- Job: carries one line, up to 0.5 A, from an accessory's spring pin to a circuit board inside a toy drone, and holds that board up against a plastic deck.
- Datum: top of a plastic stud 4.8 mm across. The contact surface must lie flush with it.
- Stud: recess 2.9 mm across and 1.0 mm deep, then a clear 1.8 mm hole.
- Board: upper face 3.6 mm below the datum, 0.8 mm thick. A steel nut, M1.6 x 0.35, is soldered under it and ends 5.4 mm below the datum.
- A battery slides past 6.4 mm below the datum.
- Fitted from above with a driver.
- Open to rain, fingers and repeated rubbing by the pin.
- Yearly need: 1,200,000.

One small screw can be contact, conductor and fastener at once. Brass conducts well and forms cold; gold plating over nickel keeps the surface from tarnishing in the open. Without the nickel, copper and zinc from the brass would creep through the gold.

At 1.2 million a year, turning would waste wire and time. The blank is headed in two blows, first a cone and then the head with its recess, and the thread is rolled. Tumbling and plating follow.

The head is 2.8 mm across and 1.0 mm high, so it fills the stud's recess and ends flush. The drive is a T6 lobed recess, 1.75 mm across and only 0.6 mm deep. That leaves 0.4 mm of head beneath it. A thin pin that presses on the middle dips into the recess, so its spring has to follow by up to 0.6 mm.

The shank is 4.5 mm long. From the seat to the far side of the nut is 4.4 mm, so the whole nut is used and the tip stays 0.9 mm off the battery's path. The last 3 mm are threaded, and the end is bevelled to find the nut.

The model, in build123d:

```python
"""Port contact. Z points up, and z = 0 is the underside of the head, 1 mm below the top of the stud."""

import functools
import math
from build123d import *

CONTACT_HEAD_D, CONTACT_HEAD_H, CONTACT_D, CONTACT_L = 2.8, 1.0, 1.6, 4.5
CONTACT_RECESS, CONTACT_RECESS_DEPTH = 1.75, 0.6  # Torx T6


def figure(points, plane=Plane.XY):
    """A polygon on a plane; a third number rounds that corner."""
    with BuildSketch(plane) as sketch:
        Polygon(*[p[:2] for p in points], align=None)
        for x, y, *radius in points:
            if radius:
                fillet(sketch.vertices().sort_by_distance((x, y, 0))[0], radius[0])
    return sketch.sketch


def level(z):
    return Plane.XY.offset(z)


def star(d):
    """The corners of a six-lobed drive recess."""
    return [((d / 2 if k % 2 else 0.34 * d) * math.cos(k * math.pi / 6), (d / 2 if k % 2 else 0.34 * d) * math.sin(k * math.pi / 6)) for k in range(12)]


def contact_profile():
    head, shank = CONTACT_HEAD_D / 2, CONTACT_D / 2
    return [(0, -CONTACT_L), (shank - 0.15, -CONTACT_L), (shank, 0.15 - CONTACT_L), (shank, 0), (head, 0), (head, CONTACT_HEAD_H - 0.2), (head - 0.2, CONTACT_HEAD_H), (0, CONTACT_HEAD_H)]


@functools.cache
def make_port_contact():
    with BuildPart() as contact:
        revolve(figure(contact_profile(), Plane.XZ), Axis.Z)
        extrude(figure(star(CONTACT_RECESS), level(CONTACT_HEAD_H)), -CONTACT_RECESS_DEPTH, mode=Mode.SUBTRACT)
    return contact.part


result = make_port_contact()
```
